Fixed foot of a robot arm that carries 150 kg, 1,500 a year. Heights are from its underside, radii from the turning axis.

- Floor: eight M24 bolts on an 820 circle, 15° either side of four square directions.
- Top: a bearing unit's 320 mm face at height 365, with a 160 x 5 spigot, sixteen M16 threads on 210 and a 12 mm dowel on 184. It turns the arm with 8 kN·m at most.
- Two upright 20 x 80 stop pins on radius 182.5, 150° apart, 13 proud.
- A sheet drum, inside radius 365.2, from height 108, held by M6 screws at 116.
- In the drum a cable loop rolls between radius 288 and 322, above height 140. Two M6 screws, 66 apart, clamp its fixed end to the trough. An 18 mm oil hose leaves the middle at height 165, straight to the back (+Y), where the loop passes only far above it. An M6 screw at radius 340 holds its clip.
- A gauge post needs a vertical face at radius 371, height 104 to 154, for two M8 screws and two 6 mm pins.
- Two M8 earth studs screw in at the back, at height 78.
- Forks 60 thick must pass underneath.
- Overrun, once: 40 kN·m tilting, 36 kN·m twisting through the pins.

Stiffness governs here. A cone with walls about 20 thick joins the bearing unit to a wide foot. At its narrow end 40 kN·m gives 40,000,000 / (π x 173² x 20) = 21 MPa, far below what ductile iron bears. Sand casting forms cone, cable trough and feet in one piece, and the seats are milled from above and below.

The top plate is 35 thick and takes the M16 screws from inside. At 90 kN each and a friction of 0.15 they hold 16 x 90 x 0.15 x 0.105 = 22.7 kN·m, well over the drive's 8. The twist of an overrun bypasses them through the stop pins, which sit 67 deep in bosses of their own.

The trough's floor lies at height 120, and seven milled pads on its rim centre the drum. Four foot blocks carry it and leave windows 76 high for the forks. The front and back blocks are hollow under a 21 mm roof. The pads under the bolt heads are spot-faced to a height of 37. A cored 36 mm hole lets the oil hose out.

A plain rim of radius 365 couldn't centre the drum. It would stay as cast, and a sand casting holds a diameter of 730 to about 2 either way, while the drum has 0.2 of play on the radius. So the rim stands back at radius 363, where even the largest casting stays 365.2 - 364 = 1.2 clear of the drum, and each of the seven drum screws has a pad that is milled from above. The pads' flat faces lie 364.9 from the axis, so that their corners, 17 apart, come to radius 365 and leave the drum its 0.2.

The part in build123d (millimetres):

```python
"""Base."""

import math
from collections import namedtuple
from functools import cache
from build123d import *

DRAFT, STOCK, LEAD_IN = 1.5, 4, 0.5
PITCH = {3: 0.5, 4: 0.7, 5: 0.8, 6: 1, 8: 1.25, 10: 1.5, 12: 1.75, 16: 2, 20: 2.5, 24: 3}
CLEAR = {3: 3.4, 4: 4.5, 5: 5.5, 6: 6.6, 8: 9, 10: 11, 12: 13.5, 16: 17.5, 20: 22, 24: 26}
TAP_DRILL = {3: 2.5, 4: 3.3, 5: 4.2, 6: 5, 8: 6.8, 10: 8.5, 12: 10.2, 16: 14, 20: 17.5, 24: 21}
DRILL_POINT, JIG_DRILL_POINT = 140, 118
PIN_FIT, DOWEL = 0.03, (12, 40, 22)  # a pin's hole is reamed so much under or over size; the joints' dowels: diameter, length, seat
FOOT_PCD, FOOT_ANGLES = 820, [90 * k + a for k in range(4) for a in (-15, 15)]
FOOT_RING, FOOT_RING_Z = (385, 424), (8, 26)
FOOT_BLOCK, FOOT_OUT, FOOT_PAD, FOOT_TOP = 310, 430, 37, 104
FOOT_POCKET_TOP = 80  # the front and the back block are hollow up to a roof, which carries the trough from flank to flank
TROUGH_R, TROUGH_Z, TROUGH_RIM = 363, 120, 150  # the rim stays as cast, clear of the drum
CONE_R, CONE_WALL, CONE_TOP, CONE_PLATE = (235, 172), 20, 365, 35
DRUM_SCREWS, DRUM_SCREW_Z = [45 * k for k in range(8) if k != 2], 116
DRUM_PAD_R, DRUM_PAD_Z = 364.9, (101.5, 128)  # the pads at these screws centre the drum: their flat faces, whose corners stand at radius 365, and the heights that these are milled between
LOOP_R = 305  # the harness loop inside the drum
STOP_ANGLE = 81
STOP_PIN = (20, 80, 67)
STOP_PIN_R = 182.5
STOP_PIN_ANGLE = 75
NOTCH_BAR_ANGLE = 37
POST_R = 371
POST_Z = (104, 476)
POST_LUG_TOP = 154
POST_SCREWS, POST_PINS, POST_PIN = [(-10, 116), (10, 141)], [(12, 114), (-12, 144)], (6, 24, 14)
A1_FACE = 480
Reducer = namedtuple("Reducer", "flange body nose pilot spigot bearing case_screw case_spots out_screw out_spots out_depth shaft dowel", defaults=[()])


def ring(pcd, angles):
    """Points on a circle: at the given angles, or so many evenly spaced."""
    angles = [360 * k / angles for k in range(angles)] if isinstance(angles, int) else angles
    return [(pcd / 2 * math.cos(math.radians(a)), pcd / 2 * math.sin(math.radians(a))) for a in angles]


MAIN_REDUCER = Reducer((490, 60), (410, 100), (320, 115), (400, 5), (160, 5), (320, 376, 24), 16, ring(452, 20), 16, ring(210, 16), 32, 70, ring(184, [11.25]))
CLAMP_PITCH = 66
X, Y, Z = Vector(1, 0, 0), Vector(0, 1, 0), Vector(0, 0, 1)


def on(at, way, x=None):
    """A place whose z points the given way."""
    return Plane(at, x_dir=x or (Z if abs(Vector(way).X) > 0.9 else X - Vector(way) * Vector(way).X), z_dir=way).location


def toward(angle, second=Y):
    """The unit vector at this angle from X toward a second axis."""
    return X * math.cos(math.radians(angle)) + second * math.sin(math.radians(angle))


def spots(place, pattern, z=0):
    return [(place * Pos(u, v, z)).position for u, v in pattern]


A1_CASE = A1_CARRIER = on((0, 0, A1_FACE), -Z)
Seat = namedtuple("Seat", "points way d height cored mouth", defaults=[0, 0])  # a round face or bore, from its floor outward; a fit has a lead-in at its mouth
Drilling = namedtuple("Drilling", "points way d depth thread pitch reamed point", defaults=[0, 0, False, DRILL_POINT])  # from its mouth inward
Slot = namedtuple("Slot", "points way d height")  # round-ended between two points of its floor
Flat = namedtuple("Flat", "points way length width height")  # a faced pad about a point


def fitted(point, way, d, depth, cored=0):
    """A bore that fits something, in a machined face."""
    return Seat([point], way, d, depth, cored, depth)


def tapped(points, way, d, thread, pitch=0):
    """Tapped holes, drilled three pitches deeper than the thread."""
    return Drilling(points, way, d, thread + 3 * (pitch or PITCH[d]), thread, pitch or PITCH[d])


def pin_seats(pin, points, way, point=DRILL_POINT):
    d, _, seat = pin
    return Drilling(points, way, d - PIN_FIT, seat + 2, reamed=True, point=point)


def threads_at(places, d, thread, pattern=((0, 0),)):
    return [tapped(spots(place, pattern), Plane(place).z_dir, d, thread) for place in places]


def core_drill(hole):
    return hole.d if not hole.thread else TAP_DRILL[hole.d] if hole.pitch == PITCH.get(hole.d) else hole.d - hole.pitch


def turned(profile, place=Location(), radius=0, corners=()):
    """A solid of revolution about z from (r, z) corners; the listed corners are rounded."""
    with BuildPart() as solid:
        with BuildSketch(Plane.XZ) as half:
            Polygon(*profile, align=None)
            if radius:
                fillet([v for v in half.vertices() if any(math.dist((v.X, v.Y), profile[k]) < 1e-4 for k in corners)], radius)
        revolve(axis=Axis.Z)
    return solid.solid().moved(place)


def rod(d, start, end, place=Location()):
    return Solid.make_cylinder(d / 2, abs(end - start), Plane.XY.offset(min(start, end))).moved(place)


def block(x, y, z):
    """A box between two values on each axis."""
    return Solid.make_box(*(abs(b - a) for a, b in (x, y, z)), Plane((min(x), min(y), min(z))))


def outline(corners, radius=0):
    """A face from corners (u, v) or (u, v, own radius)."""
    clockwise = sum(a[0] * b[1] - a[1] * b[0] for a, b in zip(corners, [*corners[1:], corners[0]])) < 0
    with BuildSketch() as sketch:
        Polygon(*[c[:2] for c in corners[::-1 if clockwise else 1]], align=None)
        for corner in corners:
            if r := corner[2] if len(corner) > 2 else radius:
                fillet(sketch.vertices().sort_by_distance((*corner[:2], 0))[0], r)
    return sketch.face()


def oblong(u, v, radius):
    return outline([(u[0], v[0]), (u[1], v[0]), (u[1], v[1]), (u[0], v[1])], radius)


def drafted(face, start, end, plane=Plane.XY, draft=DRAFT, edge=0):
    """A prism on an outline that narrows from start to end along the plane's normal; edge rounds its far end."""
    prism = Solid.extrude_taper(face, Z * abs(end - start), draft)
    if edge:
        prism = prism.fillet(edge, prism.faces().sort_by(Axis.Z)[-1].edges())
    return (prism if end > start else prism.mirror(Plane.XY)).moved(plane.offset(start).location)


def cutters(cuts):
    """The solids that seats, holes, slots and flats take away."""
    solids = []
    for cut in cuts:
        points = cut.points
        if isinstance(cut, Slot):
            a, b = map(Vector, points)
            with BuildSketch(Plane((a + b) / 2, x_dir=b - a, z_dir=cut.way)) as slot:
                SlotCenterToCenter((b - a).length, cut.d)
            solids.append(Solid.extrude(slot.sketch.face(), cut.way * cut.height))
            continue
        if isinstance(cut, Seat):
            r = cut.d / 2
            cutter = turned([(0, 0), (r, 0), (r, cut.mouth - LEAD_IN), (r + LEAD_IN, cut.mouth), (0, cut.mouth)]) if cut.mouth else rod(cut.d, 0, cut.height)
        elif isinstance(cut, Flat):
            cutter = block((-cut.length / 2, cut.length / 2), (-cut.width / 2, cut.width / 2), (0, cut.height))
        else:
            r = core_drill(cut) / 2
            wall = [(r, -cut.thread), (cut.d / 2, -cut.thread)] if cut.thread else []
            cutter = turned([(0, 0), (0, -cut.depth - r / math.tan(math.radians(cut.point / 2))), (r, -cut.depth), *wall, (cut.d / 2, 0)])
        solids += [cutter.moved(on(point, cut.way)) for point in points]
    return solids


@cache
def base_outside():
    """The foot ring with its four blocks, the cable trough and the cone."""
    with BuildSketch() as pad:
        Circle(FOOT_OUT + 16)
        add(oblong((300, FOOT_OUT), (-FOOT_BLOCK / 2, FOOT_BLOCK / 2), 0), mode=Mode.INTERSECT)
        fillet(pad.vertices(), 8)
    towers = [outline([(300, -150), (352, -150), (376, -76, 26), *nose, (376, 76, 26), (352, 150), (300, 150)], 7) for nose in ([], [(423, -62), (423, 62)])]
    low, high = FOOT_RING_Z
    with BuildPart() as base:
        add(turned([(0, low), (FOOT_RING[1], low), (FOOT_RING[1] - 1, high), (TROUGH_R + 4, high), (TROUGH_R, FOOT_TOP), (TROUGH_R - 1, TROUGH_RIM), (TROUGH_R - 8, TROUGH_RIM), (TROUGH_R - 16, TROUGH_Z),
                    (CONE_R[0], TROUGH_Z), (CONE_R[1], CONE_TOP + STOCK), (0, CONE_TOP + STOCK)], radius=5, corners=(2, 7, 8)))
        with PolarLocations(0, 4):
            add([drafted(pad.face(), low, FOOT_PAD + 2, edge=4), drafted(pad.face(), low, -STOCK)])
        add([drafted(towers[k % 2], high, FOOT_TOP - 3, edge=5).moved(Rot(0, 0, 90 * k)) for k in range(4)])
        add(turned([(0, -5), (46, -5), (44, 8), (0, 8)], Pos(BASE_CLAMP.position - Z * STOCK)))
        add([turned([(0, -165), (25, -165), (21, STOCK - 1), (0, STOCK - 1)], Pos(p)) for p in BASE_STOPS])
        add(drafted(oblong((POST_R - 21, POST_R + STOCK + 3), (-25, 25), 5), high, POST_LUG_TOP), rotation=(0, 0, NOTCH_BAR_ANGLE))
        add([drafted(oblong((DRUM_PAD_R - 10, DRUM_PAD_R + STOCK), (-9, 9), 3), FOOT_TOP - 14, DRUM_PAD_Z[1]).moved(Rot(0, 0, a)) for a in DRUM_SCREWS])
        add(turned([(0, -45), (22, -45), (20, 3), (0, 3)], Pos(DRAIN_PAD)))
    return base.part


@cache
def base_core():
    """The room under trough and cone, open to the four fork-lift windows."""
    under, roof = FOOT_TOP - 2, CONE_TOP - CONE_PLATE - STOCK
    foot = lambda nose, end: drafted(outline([(316, -160), (460, -160), (460, 160), (316, 160), (345, 58), *nose, (345, -58)], 8), under + 1, end)
    with BuildPart() as core:
        add(turned([(0, -40), (FOOT_RING[0] - 2, -40), (FOOT_RING[0], FOOT_RING_Z[0]), (FOOT_RING[0] - 3, under), (CONE_R[0] - CONE_WALL + 4, under), (CONE_R[1] - CONE_WALL + 10, roof),
                    (76, roof), (74, CONE_TOP + 40), (0, CONE_TOP + 40)], radius=10, corners=(4, 5)))
        for k, nose in enumerate([[], [(392, 38), (392, -38)]] * 2):
            add([foot(nose, -41), foot([], FOOT_POCKET_TOP)], rotation=(0, 0, 90 * k), mode=Mode.SUBTRACT)
    return core.part


BASE_CLAMP = on(toward(48) * (LOOP_R - 8) + Z * (TROUGH_Z + STOCK), Z, toward(48 + 90))
POST_SEAT = on(toward(NOTCH_BAR_ANGLE) * POST_R, toward(NOTCH_BAR_ANGLE), toward(NOTCH_BAR_ANGLE + 90))
BASE_STOPS = spots(Pos(0, 0, CONE_TOP), ring(2 * STOP_PIN_R, [STOP_ANGLE - STOP_PIN_ANGLE, STOP_ANGLE + STOP_PIN_ANGLE]))
EARTH_STUDS = [Vector(x, 419, 78) for x in (-16, 16)]
DRAIN_ANGLE, DRAIN_R, DRAIN_Z, DRAIN_HOLES = 90, (40, 340, 386), 153, (36, 26)  # the oil hose: its direction; the radii of its port, clip and cap; the height of its clip's pad; the holes for it in the cone and in the drum's sheet
DRAIN_LEVEL = DRAIN_Z + 11.8
DRAIN_CLIP = on(toward(DRAIN_ANGLE) * DRAIN_R[1] + toward(DRAIN_ANGLE + 90) * 17 + Z * DRAIN_Z, Z, toward(DRAIN_ANGLE + 90))
DRAIN_PAD = (DRAIN_CLIP * Pos(-8, 0)).position
CLAMP_SPOTS = [(0, -CLAMP_PITCH / 2), (0, CLAMP_PITCH / 2)]
FOOT_BOLTS = spots(Pos(0, 0, FOOT_PAD), ring(FOOT_PCD, FOOT_ANGLES))
BASE_DRAINS = Drilling(spots(Pos(0, 0, TROUGH_Z), ring(560, [22.5 + 45 * k for k in range(8)])), Z, 6, 22)  # they also hold it on the mill
BASE_CUTS = [
    *[Flat([toward(90 * k) * 370], -Z, *((130, 330), (330, 130))[k % 2], STOCK + 1) for k in range(4)],
    Seat([(0, 0, CONE_TOP - CONE_PLATE)], -Z, 244, STOCK + 1, 148),
    Seat(FOOT_BOLTS, Z, 48, 3),
    Drilling([p - Z * FOOT_PAD for p in FOOT_BOLTS], -Z, CLEAR[24], FOOT_PAD + 1),
    Drilling(spots(Pos(), ring(FOOT_PCD, [-6, 174])), -Z, 20, FOOT_PAD + 3),  # for the locating pins of a machine frame
    Seat([(0, 0, CONE_TOP)], Z, 2 * CONE_R[1] + 10, STOCK + 1, 144),
    fitted((0, 0, CONE_TOP - 7), Z, MAIN_REDUCER.spigot[0], 7, 144),
    Drilling(spots(A1_CARRIER, MAIN_REDUCER.out_spots, MAIN_REDUCER.nose[1]), Z, CLEAR[16], CONE_PLATE + 1),
    pin_seats(DOWEL, spots(A1_CARRIER, MAIN_REDUCER.dowel, MAIN_REDUCER.nose[1]), Z),
    Seat(BASE_STOPS, Z, 48, STOCK + 1),
    pin_seats(STOP_PIN, BASE_STOPS, Z),
    Seat([DRAIN_PAD], Z, 46, STOCK),
    *threads_at([DRAIN_CLIP], 6, 11),
    Slot([p + Vector(0.9 * p.X, 12, -14) for p in EARTH_STUDS], Z, 24, 40),
    tapped(EARTH_STUDS, Y, 8, 15),
    Slot(spots(POST_SEAT, [(u, POST_Z[0] - STOCK) for u in (-24, 24)], 11), Z, 22, POST_LUG_TOP - POST_Z[0] + STOCK + 1),
    *[cut for spot, depth in zip(POST_SCREWS, (18, 23)) for cut in threads_at([POST_SEAT], 8, depth, [spot])],
    pin_seats(POST_PIN, spots(POST_SEAT, POST_PINS), toward(NOTCH_BAR_ANGLE), JIG_DRILL_POINT),
    Seat([BASE_CLAMP.position], Z, 96, STOCK + 1),
    tapped(spots(BASE_CLAMP, CLAMP_SPOTS), Z, 6, 25),
    *[Slot([toward(a) * (DRUM_PAD_R + 11) + toward(a + 90) * v + Z * DRUM_PAD_Z[0] for v in (-10, 10)], Z, 22, DRUM_PAD_Z[1] - DRUM_PAD_Z[0] + 1) for a in DRUM_SCREWS],
    *[tapped([toward(a) * DRUM_PAD_R + Z * DRUM_SCREW_Z], toward(a), 6, 19) for a in DRUM_SCREWS],
]


def drain_core():
    return rod(DRAIN_HOLES[0], CONE_R[1], CONE_R[0] + 10, on(Z * DRAIN_LEVEL, toward(DRAIN_ANGLE)))


with BuildPart() as base:
    add(base_outside())
    add([base_core(), drain_core()], mode=Mode.SUBTRACT)
    add(cutters([BASE_DRAINS, *BASE_CUTS]), mode=Mode.SUBTRACT)

result = base.part
```
